The upper contact of an outdoor 15 kV fuse cutout is carried on an arm that grows out of the top of a porcelain insulator. Design that arm.

- Datum: the insulator's axis and the arm's middle plane, 15 mm below the porcelain's end face.
- The porcelain has a cavity on its axis, 32 mm across and 82 mm deep from the end face. A notch 32 mm wide and 32 mm deep opens it forward, through a barrel of 35.5 mm radius.
- An M10 bolt stands 61 mm in front of the axis. It clamps a contact strip 5 mm above the middle plane and a hook bar 5 mm below it.
- A channel-shaped hood, 42 mm wide inside, covers the arm from 42 mm forward. Arm and hood must not turn on each other.
- Load: 200 N down, 186 mm in front of the axis and 38 mm to one side.
- Rain and frost, -40 to +40 °C.
- Yearly need: 30,000.

The arm has to be a rod inside the porcelain and a flat under the bolt, so I forge it in one piece from S355, drill it and hot-dip galvanise it.

The 18 mm rod leaves 7 mm of cement all round in the cavity. Three pairs of notches, 1.5 mm deep, lock it there. It bends forward and flattens to 23 x 10 mm, which passes the 32 mm notch with 4.5 mm on either side.

That neck is the weakest section. It lies 36 mm from the axis, so it carries 200 N x 150 mm = 30 N m. With a modulus near 310 mm³ this gives about 97 MPa in bending, against a yield of 355; the twist adds little.

Beyond the porcelain the flat widens to 41 mm. It fills the hood's 42 mm channel with 0.5 mm on each side, so a single bolt is enough to keep the parts in line. The edges slope from a parting line at mid-thickness, so that the forging leaves its dies. The bolt hole is 11 mm.

CAD program (FreeCAD, mm):

```python
"""Upper insert."""

import math

import FreeCAD as App
import Part
from FreeCAD import Vector

END_LEVEL = 155
ROD_D, ROD_BEND, BURIED, ROUND_TO, FLAT_FROM = 18, 12, 45, 13, 36
PAD_T, PAD_W, PAD_R, INSERT_Z = 10, 23, 3, 172
UPPER_REACH = 61
KEYED_W, UPPER_PAD_END, PAD_FLARE = 41, 18, 20  # the upper pad and the hook bar fill the hood's channel, so that none turns on the bolt
BOLT_HOLE = 11


def anchor():
    """The corrugated end of a rod"""
    rod = Part.makeCylinder(ROD_D / 2, BURIED, Vector(0, 0, -BURIED))
    grooves = [
        Part.makeCylinder(8, 2 * ROD_D, Vector(x, -ROD_D, -BURIED / 2 + dz), Vector(0, 1, 0))
        for x in (-(ROD_D + 13) / 2, (ROD_D + 13) / 2)
        for dz in (-12, 0, 12)
    ]
    return rod.cut(grooves).removeSplitter()


def across(wire, x):
    """Stand a wire drawn in XY across the bar at x."""
    # x -> y, y -> z, z -> x
    wire.Placement = App.Placement(Vector(x, 0, 0), App.Rotation(Vector(1, 1, 1), 120))
    return wire


def flat_section(width):
    """A forged flat, its edges drafted from the parting."""
    slope = math.atan2(PAD_T / 2, 2.5)
    t = PAD_R * math.tan(slope / 2)  # from a corner to the ends of its round
    corner = width / 2 - 2.5
    right = [
        Vector(width / 2, 0, 0),
        Vector(corner + t * math.cos(slope), PAD_T / 2 - t * math.sin(slope), 0),
        Vector(corner - t + PAD_R * math.sin(slope / 2), PAD_T / 2 - PAD_R + PAD_R * math.cos(slope / 2), 0),
        Vector(corner - t, PAD_T / 2, 0),
    ]
    left = [Vector(-p.x, p.y, 0) for p in right]
    half = [
        Part.makeLine(right[0], right[1]),
        Part.Arc(right[1], right[2], right[3]).toShape(),
        Part.makeLine(right[3], left[3]),
        Part.Arc(left[3], left[2], left[1]).toShape(),
        Part.makeLine(left[1], left[0]),
    ]
    return Part.Wire(half + [e.rotated(Vector(0, 0, 0), Vector(0, 0, 1), 180) for e in half])


def flared(start, end):
    """Loft between two flats, with true planes above and below."""
    faces = []
    for face in Part.makeLoft([start, end], True).Faces:
        z = face.CenterOfMass.z
        if abs(z) > PAD_T / 2 - 0.01:
            face = Part.Face(face.OuterWire)
            if face.normalAt(0, 0).z * z < 0:
                face.reverse()
        faces.append(face)
    return Part.Solid(Part.Shell(faces))


reach = UPPER_REACH
width = KEYED_W
end = UPPER_PAD_END

rod = anchor()
rod.translate(Vector(0, 0, END_LEVEL - INSERT_Z))

# the bent round bar
upright = Part.makeCylinder(ROD_D / 2, INSERT_Z - END_LEVEL - ROD_BEND, Vector(0, 0, END_LEVEL - INSERT_Z))
bend = Part.Face(Part.Wire(Part.makeCircle(ROD_D / 2, Vector(0, 0, -ROD_BEND)))).revolve(
    Vector(ROD_BEND, 0, -ROD_BEND), Vector(0, 1, 0), 90
)
level = Part.makeCylinder(ROD_D / 2, ROUND_TO - ROD_BEND, Vector(ROD_BEND, 0, 0), Vector(1, 0, 0))

# from round to flat
neck = Part.makeLoft(
    [
        across(flat_section(PAD_W), FLAT_FROM),
        across(Part.Wire(Part.makeCircle(ROD_D / 2)), ROUND_TO),
    ],
    True,
)

# the pad
flare = flared(
    across(flat_section(PAD_W), FLAT_FROM),
    across(flat_section(width), FLAT_FROM + PAD_FLARE),
)
pad = Part.Face(across(flat_section(width), FLAT_FROM + PAD_FLARE)).extrude(
    Vector(reach + end - FLAT_FROM - PAD_FLARE, 0, 0)
)
pad = flare.fuse(pad).removeSplitter()

forging = bend.multiFuse([upright, level, neck, pad, rod])
hole = Part.makeCylinder(BOLT_HOLE / 2, 2 * PAD_T, Vector(reach, 0, -PAD_T))

result = forging.cut(hole)
Part.show(result)
```
